Two hot air pipes run side by side along a wind tunnel support, in the open stream. Their lagging needs a smooth, firm skin on two straight runs.

- Pipes: 60.3 mm outside, at 538 °C, centred 58 mm to either side of the skin's axis.
- Each straight run is 600 mm long between end plates, which will be made to suit.
- As the pipes heat, they move up to 8 mm sideways inside one of the runs.
- At least 25 mm of ceramic fibre must remain outside the pipes everywhere.
- The wind reaches 30 m/s, and the fibre must not be exposed to it.
- The end plates are welded to the skin and guide the pipes. As the pipes grow and bend, they press sideways on a plate with up to 4 kN together, which the skin carries to the plate at its other end.
- Two are needed a year.

One round skin over both pipes gives the wind a single smooth body and needs one set of fibre sections.

The pipes reach 58 + 30.15 = 88 mm from the axis. Add 8 mm of movement and 25 mm of fibre, and the inside radius must be at least 121 mm. A tube 254 mm across with a 1.5 mm wall has 125.5 mm. That leaves 37 mm of fibre cold and at least 29 mm hot, whichever way the pipes move.

The wall holds the fibre, keeps its shape in the wind and carries the pipes' push. 4 kN over 600 mm bends it with 2.4 kN m; its section modulus is 75 cm³, so the stress is 32 MPa. Stainless 304 yields at over 100 MPa even at 300 °C, so 1.5 mm is enough. Stainless 304 stands the warmth and welds to stainless end plates.

Both pieces are sawn square to 600 mm from one length. They have no slots or holes, so the fibre stays closed in once the ends are on.

The part in CadQuery (millimetres):

```python
"""Jacket tube."""

import cadquery as cq

JACKET_TUBE = (254, 1.5)
JACKET_L = 600


def pipe(size, length):
    return cq.Workplane("XY").circle(size[0] / 2).circle(size[0] / 2 - size[1]).extrude(length)


result = pipe(JACKET_TUBE, JACKET_L)
```
